On each side of a stacker's steered drive wheel, a bracket carries half the drive unit and takes the push of a sprung caster. One design should serve both sides. In mm from the bulkhead that it is welded to and from the truck's centre line: the drive unit's plate, on top, lifts with up to 6.5 kN at 124 (caster unloaded) through M10 screws at (34, 125) and (200, 157) and a 10 mm dowel at (224, 160). The steering pinion, 32 in radius, turns at (124, 135) on one side, partly at this level. The caster's spring, 48 across, and a 30 mm bump tube inside it, which meets the bracket at the end of the travel, push up at (166, 226) with at most 4.3 kN; a 16 mm sleeve on the tube passes through and tilts by 2.25°. The caster's pivot lugs hang below at (26, 165) and (26, 275), and a 9.5 mm wall stands on top from 195 to 204.5. The cover behind is at 261, rounded at 128 radius about (133, 204). The bulkhead ends at 256 from the centre line, and beyond it a post's cover stands 2.3 proud of its face. On one side, two M5 screws in the bracket's rear edge, at 149 and 171 from the centre line, hold a scanner's 4.8 mm hanger. 400 are needed a year.

The drive unit's 6.5 kN, 124 mm from the bulkhead, bends the root more than the caster's 4.3 kN at 166 mm. Over the 146 mm root, 12.7 mm plate alone would see 6,500 × 124 / 3,925 = 205 MPa, within S355's 355; the wall welded on top stiffens it much further. So a flat laser-cut plate is enough, with no ribs below, where the caster moves.

A tongue runs inward along the bulkhead to 108 mm and lengthens the root. The inner edge has a pocket, 72 mm wide and 172 mm from the centre line, which clears the pinion by 5 mm. Only one side needs it, but with it the same plate, turned over, fits both. The rear outer corner is cut off to follow the rounded cover.

The sleeve gets a slot of 28 × 19.5 mm, long in the direction of its tilt. The M10 threads and the dowel hole are made in the loose plate, away from the seams, and can hold it on the welding jig.

The model, in OpenSCAD:

```openscad
// Shelf, as it lies on the side at +y. x is 109 at the bulkhead's face, y counts from the truck's centre line and z from the underside.

$fn = 96;

eps = 0.01;
T13 = 12.7;
POST_T = 2.28;
PITCH = 0.8;  // M5
MAST_X = 55.5;
RAIL_Y = 256;
RAIL_DEEP = 107;
RAIL_REAR = MAST_X + RAIL_DEEP / 2;
BODY_X = RAIL_REAR + POST_T;
DRIVE_X = 233;
SHELF_IN = 140;
SHELF_OUT = 290;
SHELF_REAR = 362;
TONGUE_X = 160;
TONGUE_Y = 108;
PLATE_SCREWS = [[-90, 125], [76, 157]];
PLATE_DOWELS = [[100, 160]];
DOWEL_D = 10;
CASTER_X = 275;
CASTER_Y = 226;
SLEEVE_SLOT = [28, 19.5];
HANGER_SCREWS = [149, 171];

function heading(a, b) = atan2(b.y - a.y, b.x - a.x);

// The points of one corner: the corner itself, or an arc of radius p[2].
function corner(before, p, after) =
    is_undef(p[2]) ? [p] :
    let (
        r = p[2],
        h = heading(before, p),
        turn = (heading(p, after) - h + 540) % 360 - 180,
        side = sign(turn),
        back = r * tan(abs(turn) / 2),
        centre = [p.x, p.y] - back * [cos(h), sin(h)] + side * r * [-sin(h), cos(h)],
        steps = ceil($fn * abs(turn) / 360)
    )
    [for (i = [0 : steps])
        let (a = h - side * 90 + turn * i / steps)
        centre + r * [cos(a), sin(a)]];

// A closed outline through [x, y] or [x, y, corner radius].
module outline(points) {
    n = len(points);
    polygon([for (i = [0 : n - 1])
        each corner(points[(i + n - 1) % n], points[i], points[(i + 1) % n])]);
}

module slot(size) {
    hull()
        for (s = [-1, 1])
            translate([s * (size.x - size.y) / 2, 0])
                circle(d = size.y);
}

module holes(d, points) {
    for (p = points)
        translate([p.x, p.y, -eps])
            cylinder(d = d, h = T13 + 2 * eps);
}

// Blind thread down from z = 0, drilled three pitches deeper.
module tapped(m, pitch, depth) {
    core = (m - pitch) / 2;
    drilled = depth + 3 * pitch;
    rotate_extrude()
        polygon([
            [0, -drilled - core / tan(59)],
            [core, -drilled],
            [core, -depth],
            [m / 2, -depth],
            [m / 2, eps],
            [0, eps]
        ]);
}

module shelf() {
    difference() {
        linear_extrude(T13)
            difference() {
                outline([
                    [RAIL_REAR, TONGUE_Y],
                    [TONGUE_X, TONGUE_Y, 10],
                    [TONGUE_X, SHELF_IN, 10],
                    [DRIVE_X - 36, SHELF_IN, 3],
                    [DRIVE_X - 36, 172, 20],
                    [DRIVE_X + 36, 172, 20],
                    [DRIVE_X + 36, SHELF_IN, 3],
                    [SHELF_REAR, SHELF_IN, 3],
                    [SHELF_REAR, 235, 20],
                    [SHELF_REAR - 52, SHELF_OUT, 20],
                    [BODY_X + 4, SHELF_OUT, 3],
                    [BODY_X + 4, RAIL_Y - 2],
                    [RAIL_REAR, RAIL_Y - 2]
                ]);
                translate([CASTER_X, CASTER_Y])
                    slot(SLEEVE_SLOT);
            }
        translate([DRIVE_X, 0, 0]) {
            holes(10, PLATE_SCREWS);
            holes(DOWEL_D - 0.02, PLATE_DOWELS);
        }
        for (y = HANGER_SCREWS)
            translate([SHELF_REAR, y, T13 / 2])
                rotate([90, 0, 90])
                    tapped(5, PITCH, 10);
    }
}

shelf();
```
